In a hand-held tube bender, one flat piece joins two parallel pivot pins 50 mm apart and keeps the pressing lever at its radius; 30,000 are needed a year, for use in damp vans. Each pin has an 11.9 mm shank that ends in a shoulder, then an 8 mm tenon with a 0.5 mm root radius, whose tail is set to an 11.5 mm ring on the outer face. Both pins are cantilevers, so besides a pull of up to 550 N the piece carries 7.5 Nm of bending out of its plane, and at the end of the stroke the lever's lug pushes on its long edge, 9 mm from the centre line and 13 mm from one pin, with 2.7 kN.

Bending out of the plane decides the thickness. Across a hole, 10 mm of width is left; at 5 mm thick, 7.5 Nm gives 180 MPa, well inside the 355 MPa yield of S355 steel, while 3 mm would give 500 MPa. The lug's push bends the 18 mm width edgewise and adds only about 96 MPa, at another moment in the stroke.

A progressive die pierces and shaves both 8 mm holes, countersinks them and blanks the outline. Shaving lets the tenons bear along the hole. The holes are wider than the strip is thick, and 5 mm of metal remains beside them, so they pierce cleanly. The countersinks open to 9 mm on the shoulder side and clear the tenons' root radius, so the link sits flat on the shoulders.

The ends are rounded points with no sharp corners for the hand. Tumbling takes off the burrs, and zinc plating guards against the damp.

CAD program (OpenSCAD, mm):

```openscad
// Link.

$fn = 96;

PIN_CENTRES = 50;
LINK_W = 18;
LINK_END = 10;
LINK_END_R = 11;
LINK_CORNER_R = 3;
LINK_T = 5;
TENON_D = 8;
LINK_MOUTH_D = 9;

eps = 0.01;

function arc(centre, r, from, to) =
    let (steps = ceil($fn * (to - from) / 360))
    [for (i = [0 : steps])
        let (a = from + (to - from) * i / steps)
        centre + r * [cos(a), sin(a)]];

// one end of the link's outline, about its pin: a right-angled point, well rounded
function link_end() =
    let (
        point = LINK_END + LINK_END_R * (sqrt(2) - 1),
        x = LINK_W / 2 - LINK_CORNER_R,
        y = point - LINK_W / 2 - LINK_CORNER_R * tan(22.5)
    )
    concat(
        arc([x, y], LINK_CORNER_R, 0, 45),
        arc([0, LINK_END - LINK_END_R], LINK_END_R, 45, 135),
        arc([-x, y], LINK_CORNER_R, 135, 180)
    );

module link_outline() {
    polygon(concat(
        [for (p = link_end()) [p.x, PIN_CENTRES + p.y]],
        [for (p = link_end()) -p]
    ));
}

module tenon_hole() {
    chamfer = (LINK_MOUTH_D - TENON_D) / 2;

    translate([0, 0, -eps])
        cylinder(d = TENON_D, h = LINK_T + 2 * eps);
    // the holes are countersunk to clear the tenons' root radius
    translate([0, 0, -eps])
        cylinder(r1 = LINK_MOUTH_D / 2 + eps, r2 = TENON_D / 2, h = chamfer + eps);
}

module link() {
    difference() {
        linear_extrude(LINK_T)
            link_outline();
        for (y = [0, PIN_CENTRES])
            translate([0, y, 0])
                tenon_hole();
    }
}

link();
```
